- Brings half of a battery tower's weight to two levelling feet, one at the front and one at the rear.
- Heights from the ground: it stands on a floor sheet whose top is at 15 mm, and bears the tower's frame, whose underside is at 38.5 mm.
- The frame offers a flat strip along front and rear, 13.5 mm wide from the base's outer face. The base is 350 mm deep outside and 347.6 mm between its walls.
- Foot studs M10 stand 140 mm in front of and behind the middle, each in a nut 17 mm across flats that is welded on top of this part's web; the foot pushes it upward. A key turns them from straight above, and the studs rise to 44 mm.
- Load: the tower weighs 2,815 N. Pushed until it rocks, it stands on the two rear feet, 1,408 N each.
- Damp floors, 0 to 40 °C.
- 20,000 a year.

The load enters at the ends, under the frame, and leaves 28 mm further in, at the feet. A U section does this with its open side up: its two edges reach the frame directly, the web carries the nuts, whose welds take the feet's whole push, and a key can reach the studs from above.

It is stamped from 2 mm S355MC, 40 mm wide, 23.5 mm high and 347.6 mm long, so it fills the space between floor, frame and walls. The web has 32 mm of flat, which takes a nut 19.6 mm over its corners.

With 1,408 N on one foot, the edges under the frame see 1,408 / (2 × 2 × 12) = 29 MPa. Lengthwise bending is greatest at the 11 mm stud hole, where the section modulus is about 520 mm³: 1,408 × 28 / 520 = 76 MPa. It is powder coated after welding against damp.

The web is the weak spot, as it also bends crosswise between the two sides. Each side takes 704 N, 10.5 mm from the nut, and about 38 mm of the web's length shares this: 704 × 10.5 / (38 × 2² / 6) = 292 MPa. DC01 can yield from 140 MPa, so a web of it might stay bent after a push. S355MC yields at 355 MPa, 1.2 times the stress, and still takes the bends' inside radius of 2 mm. It is hot-rolled, so it is bought pickled, for the welds and the powder.

CAD program (FreeCAD, mm):

```python
"""Foot channel. Runs from wall to wall under the frame and brings the tower's weight to two feet.
z = 0 is its underside, 15 mm above the ground; y = 0 is midway between front and rear."""

import FreeCAD as App
import Part
from FreeCAD import Vector

DEPTH = 350
BASE_H = 40
WALL_T, RIM_T, PAN_T = 1.2, 1.5, 1  # thickness of walls; frame; floor
CLEAR = {2.5: 2.9, 3: 3.4, 3.5: 4, 4: 4.5, 5: 5.5, 6: 6.6, 8: 9, 10: 11}  # clearance holes
SIDES = (-1, 1)
BASE_FLOOR_Z = 14
FEET = [(i * 205, j * 140) for i in SIDES for j in SIDES]
CHANNEL_W, CHANNEL_T = 40, 2  # pickled S355MC: a web of DC01 might stay bent under the nuts


def rounded_block(width, z, r):
    """Block from z up to the top of the channel, with its two long bottom edges rounded to r."""
    block = Part.makeBox(width, 2 * half, top - z, Vector(-width / 2, -half, z))
    edges = [e for e in block.Edges if e.Length > width + 1 and abs(e.CenterOfMass.z - z) < 1e-4]
    return block.makeFillet(r, edges)


top, half = BASE_H - RIM_T - BASE_FLOOR_Z - PAN_T, DEPTH / 2 - WALL_T

# the sheet is bent with an inside radius of one thickness
outside = rounded_block(CHANNEL_W, 0, 2 * CHANNEL_T)
inside = rounded_block(CHANNEL_W - 2 * CHANNEL_T, CHANNEL_T, CHANNEL_T)
channel = outside.cut(inside)

for _, y in FEET[:2]:
    channel = channel.cut(Part.makeCylinder(CLEAR[10] / 2, CHANNEL_T + 2, Vector(0, y, -1)))

result = channel.removeSplitter()
Part.show(result)
```
